Each arm of a survey quadcopter ends in a landing leg, a 6 mm carbon rod. This part holds the rod under the arm and must let it be changed in the field with a hexagon key. The datum is the mounting hole's axis at the arm's underside.

- Arm: 16 mm square tube, 2 mm wall, with a 10 mm vertical hole through both walls. A 3 mm cross hole for a spring pin lies 12 mm above the underside.
- Leg: splayed 5° outward along the arm. Its foot is 179 mm below the datum and about 16 mm outboard.
- Access holes for motor screws, 6.2 mm across, lie 11 mm inboard and 14 mm outboard in the underside and must stay open.
- Load on the foot: 70 N upward, or 56 N outward.
- Outdoors, on wet grass and grit.
- 600 a year.

Sideways load rules here: 56 N at 179 mm is 10 N m at the arm's underside. The socket is milled from 6061-T6 with a 9.94 mm spigot, 15.9 mm tall, so that it bears in both walls of the tube instead of bending one.

The leg's bore is 6.1 mm wide, 16 mm deep and tilted 5°. It runs up into the spigot, which keeps the body below the arm only 8 mm high. The hollow spigot then sees about 120 MPa if it carries the whole moment alone, under half of the alloy's yield.

The 3 mm pin hole crosses above the bore's end, so the pin never meets the rod. The body tapers from 14 mm at the arm to 9 mm at its foot, and at 14 mm it just leaves the motor screws' access holes free. A single M2.5 thread in the inboard side takes a short screw that grips the rod.

The part in CadQuery (millimetres):

```python
"""Leg socket. z = 0 bears on the arm's underside."""

import cadquery as cq

ARM = 16
LEG_D, LEG_SPLAY, LEG_X = 6, 5, -0.7  # carbon rod, which springs back from over 100 N sideways at the foot
LEG_DEPTH, LEG_BORE = 16, 6.1
LEG_SCREW_Z, LEG_SCREW_L = 4.5, 4  # the screw that keeps the leg in, so that it can be changed in the field
SOCKET_X, SOCKET_TOP, SOCKET_FOOT, SOCKET_H = -1.5, 14, 9, 8
SPIGOT_D, SPIGOT_H, SPIGOT_PIN_Z, SPIGOT_PLAY, SPIGOT_CHAMFER = 10, ARM - 0.1, 12, 0.06, 0.3  # it bears in both walls of the tube
PIN_D = 3
LEG_SEAT = cq.Location((LEG_X - SOCKET_X, 0, -SOCKET_H), (0, -LEG_SPLAY, 0))  # where the leg leaves its socket
LEG_SCREW = LEG_SEAT * cq.Location((-LEG_D / 2 - LEG_SCREW_L, 0, LEG_SCREW_Z), (0, -90, 0))

foot = LEG_X - SOCKET_X
spigot = (
    cq.Workplane("XY")
    .circle((SPIGOT_D - SPIGOT_PLAY) / 2)
    .extrude(SPIGOT_H)
    .faces(">Z")
    .edges()
    .chamfer(SPIGOT_CHAMFER)
)
bore = (
    cq.Workplane("XZ")
    .polyline([(0, -LEG_DEPTH), (LEG_BORE / 2, -LEG_DEPTH), (LEG_BORE / 2, LEG_DEPTH), (0, LEG_DEPTH + 0.3 * LEG_BORE)])
    .close()
    .revolve(360, (0, 0), (0, 1))
)
pin = cq.Workplane("XZ", origin=(0, 0, SPIGOT_PIN_Z)).circle(PIN_D / 2).extrude(ARM / 2, both=True)
screw = cq.Workplane(cq.Plane(LEG_SCREW)).circle(1.25).extrude(-(LEG_SCREW_L + LEG_D / 2))

socket = (
    cq.Workplane("XZ")
    .polyline([(foot - SOCKET_FOOT / 2, -SOCKET_H), (foot + SOCKET_FOOT / 2, -SOCKET_H), (SOCKET_TOP / 2, 0), (-SOCKET_TOP / 2, 0)])
    .close()
    .extrude(ARM / 2, both=True)
    .union(spigot)
    .cut(cq.Workplane(obj=bore.val().moved(LEG_SEAT)))
    .cut(pin)
    .cut(screw)
)

result = socket
```
